When a swivel unit is bolted to a machine plate, this part locates it round one of the M8 screws. It fits a 12 H7 seat in the unit, 3.2 mm deep, and a 12 H7 seat in the plate, at least 3.5 mm deep, and the two faces must close fully. Side load is about 100 N. Fitters push it in and pull it out by hand at each change of machine, and the joint gets washed; 600 are needed a year, one per unit.

The two seats are 6.7 mm deep together, so a length of 6.5 mm lets the faces close and leaves 3.3 mm standing out of the unit. The outside is ground to 12 h6, a push fit in both H7 seats. The 9 mm bore gives an M8 screw 0.5 mm all round, so the sleeve locates the unit and the screw only clamps it.

The load is small: 100 N on 12 × 2.3 mm of straight seat is about 4 MPa. Repeated fitting matters more. I turn the sleeve from 420 stainless and harden it to about 50 HRC, so that it resists both nicks and washing. Tapers 0.5 mm long at both ends start it square in either seat, and it can go in either way round.

The part in CadQuery (millimetres):

```python
"""Centring sleeve."""

import cadquery as cq


def turn(profile):
    """Revolves a closed run of (diameter, z) about z."""
    return (
        cq.Workplane("XZ")
        .polyline([(d / 2, z) for d, z in profile])
        .close()
        .revolve(360, (0, 0, 0), (0, 1, 0))
    )


H6_SHAFT = -0.005
CENTRING_D = 12
CENTRING_BORE = 9
CENTRING_HEIGHT = 6.5
CENTRING_OUTSIDE = [
    (CENTRING_D - 1, 0),
    (CENTRING_D + H6_SHAFT, 0.5),
    (CENTRING_D + H6_SHAFT, CENTRING_HEIGHT - 0.5),
    (CENTRING_D - 1, CENTRING_HEIGHT),
]

sleeve = turn([(CENTRING_BORE, 0), *CENTRING_OUTSIDE, (CENTRING_BORE, CENTRING_HEIGHT)])

result = sleeve
```
